A chest of drawers would tip forward when a child climbs on an open top drawer, so it needs ballast on its back that adds at least 80 Nm about the front feet. The feet's tipping edge lies 480 mm ahead of the back panel's rear face, and the top overhangs that face by 15 mm, which must hide the ballast from above and let the chest stand against a wall. Heights are taken from the underside of the base, below which nothing may show, and widths from the centre line; the panel is 1,001.6 mm wide. Behind its 4 mm thickness, wood for 4.5 x 40 screws lies at ±330 mm, at heights of 20 and 223.5 mm. One per chest, 200 a year, in a dry bedroom.

Only 15 mm of depth is free, so the ballast has to be dense and flat. I take S235 steel flat, 250 x 10 mm, sawn to 960 mm: 0.96 x 0.25 x 0.01 x 7,850 = 18.8 kg. Its middle lies 485 mm behind the tipping edge, which gives 18.8 x 9.81 x 0.485 = 90 Nm. There are 5 mm left to the wall.

The plate starts 2 mm above the base's underside, to keep the mass low and out of sight. Four 5 mm holes, drilled in a jig, are countersunk so that the heads lie 0.5 mm under the face. Each screw carries about 46 N and has 26 mm in the wood.

Black powder coat keeps rust off the wall. The sawn edges are square and should be broken before coating.

The model, in CadQuery:

```python
"""Counterweight; z = 0 lies 30 mm above the underside of the base, y = 0 is the back panel's rear face and +y points to the wall."""

import cadquery as cq

DEEP, SHALLOW, GAP = 200, 153, 3                        # pitches of the fronts, gap between them
PITCHES = [DEEP] * 3 + [SHALLOW] * 2
LEVELS = [GAP + sum(PITCHES[:i]) for i in range(6)]     # top faces of the frames, above the base
BOARD = 19
BACK_LAP = 20
SINK = 0.5
WEIGHT_W, WEIGHT_H, WEIGHT_T, WEIGHT_Z = 960, 250, 10, -28  # steel flat, within the top's overhang
ANCHOR_X = 330                                          # screws, from the centre line
WEIGHT_SCREWS = [(s * ANCHOR_X, z) for z in (-BACK_LAP / 2, LEVELS[1] - BOARD / 2) for s in (-1, 1)]
WEIGHT_SCREW_D, WEIGHT_SCREW_CLEAR = 4.5, 5

weight = (
    cq.Workplane("XY", origin=(0, 0, WEIGHT_Z))
    .box(WEIGHT_W, WEIGHT_T, WEIGHT_H, centered=(True, False, False))
    .copyWorkplane(cq.Workplane("ZX", origin=(0, WEIGHT_T, 0)))
    .pushPoints([(z, x) for x, z in WEIGHT_SCREWS])
    .cskHole(WEIGHT_SCREW_CLEAR, 2 * (WEIGHT_SCREW_D + SINK), 90)
)

result = weight
```
